The shorter link of a concealed hinge is 6 mm wide and made up of five equal pieces side by side, because our presses stop at 1.5 mm strip. That makes 10,000,000 pieces a year. Design the piece.

Datum: the arm's 4 mm rivet, with the door 101 degrees open.
- Cup pin, 2.5 mm: at (−16.96, −0.87).
- The door's back corner: at (−10, 2), between the two pins. The link must pass above it, also with the door fully open at 108 degrees, when the corner has risen to (−10.4, 2.7).
- A spring coil 7.3 mm across: centred at (−7.6, 8.4).
- The coil's loop, 1.4 mm wire, presses on the link with about 100 N from above, at 95 degrees round the rivet.

As the door shuts, the link turns anticlockwise under the loop. Over the first 31 degrees the spring must not drive it. After that, with the door 18 degrees from shut, the spring must pull it on.

Worst load: 570 N of compression between the pins, on all five pieces together. Greased and hidden.

Two pins with a door corner between them force an arch, and the arch puts the compression off its line. At the neck, between the arch and the spring coil, each plate is 1.8 mm high and 1.2 mm thick, 4.4 mm from the line of force. Its share of 114 N gives 114 × 4.4 / 0.65 = 770 MPa, plus 50 in compression. That calls for C45 hardened right through, to about 48 HRC.

The upper edge is the cam. An arc of 7.4 mm about the rivet gives the spring no lever, and it clears the coil by 0.3 mm. The arc ends at 95 − 31 = 64 degrees in a nose of 1 mm radius; the loop then runs round it and turns the link.

The arch's underside is at 3.1 mm, which clears the door's corner by 1.1 mm in this position and by only 0.3 mm with the door fully open, so the arch can't come any lower over the corner. The eyes keep about 1.5 mm of web round holes of 2.6 and 4.1 mm, enough for piercing. The plate is pierced, blanked, hardened, tumbled and phosphated.

The model, in CadQuery:

```python
"""Inner link."""

from math import cos, radians, sin
import cadquery as cq


def polar(length, angle):
    return cq.Vector(length * cos(radians(angle)), length * sin(radians(angle)))


def around(centre, radius, start, end):
    """The corner (x, y, radius) that rounds off to an arc about centre."""
    corner = centre + polar(radius / cos(radians(end - start) / 2), (start + end) / 2)
    return corner.x, corner.y, radius - 0.01


FRONT_RIVET, REAR_RIVET, LOWER_PIN = cq.Vector(22.9, 18.2), cq.Vector(30.5, 9.8), cq.Vector(10.1, 5.3)
PIN_PITCH, PIN_SLANT = 5, 46.5
UPPER_PIN = LOWER_PIN + polar(PIN_PITCH, PIN_SLANT)
RIVET_D = 4
PIN_D = 2.5
PLAY = 0.1
INNER_T = 1.2
PIN_EYE_R = 2.8
RIVET_EYE_R = 3.6
COIL_ROOM = 3.8
NECK_ANGLE, NECK_L, KNEE_R, ARCH_X, ARCH_Z = 50, 8.4, 4, -9.3, 3.1
CAM_R, CAM_START, NOSE_ANGLE, NOSE_R = 7.4, 123.5, 64, 1  # the spring rides on a greased arc about the rivet, then runs round its nose to shut the door
FLANK_ANGLE, FLANK_ROOT = -20, (2.7, 2.5, 1.2)
PIN_EYE = UPPER_PIN - REAR_RIVET
RIVET_EYE = cq.Vector(0, 0)
KNEE = PIN_EYE + polar(PIN_EYE_R, NECK_ANGLE + 90) + polar(NECK_L, NECK_ANGLE)
INNER_SIDE = [around(RIVET_EYE, RIVET_EYE_R, 180, 270), around(RIVET_EYE, RIVET_EYE_R, 270, 390), FLANK_ROOT,
              around(polar(CAM_R - NOSE_R, NOSE_ANGLE), NOSE_R, FLANK_ANGLE, NOSE_ANGLE), around(RIVET_EYE, CAM_R, NOSE_ANGLE, CAM_START),
              around(FRONT_RIVET - REAR_RIVET, COIL_ROOM, 242, CAM_START + 180), (KNEE.x, KNEE.y, KNEE_R),
              around(PIN_EYE, PIN_EYE_R, NECK_ANGLE + 90, 250), around(PIN_EYE, PIN_EYE_R, 250, 360),
              (PIN_EYE.x + PIN_EYE_R, ARCH_Z, 1.2), (ARCH_X, ARCH_Z, 1.2), (-RIVET_EYE_R, 0.5, 0.6)]


def outline(corners):
    """A sketch from corners (x, y, radius)."""
    points = [(x, y) for x, y, _ in corners]
    sketch = cq.Sketch().polygon(points + points[:1])
    for x, y, radius in corners:
        sketch = sketch.vertices(cq.selectors.NearestToPointSelector((x, y, 0))).fillet(radius).reset()
    return sketch


side = (
    outline(INNER_SIDE)
    .circle((RIVET_D + PLAY) / 2, mode="s")
    .push([(PIN_EYE.x, PIN_EYE.y)])
    .circle((PIN_D + PLAY) / 2, mode="s")
    .reset()
)

result = cq.Workplane("XY").workplane(offset=-INNER_T / 2).placeSketch(side).extrude(INNER_T)
```
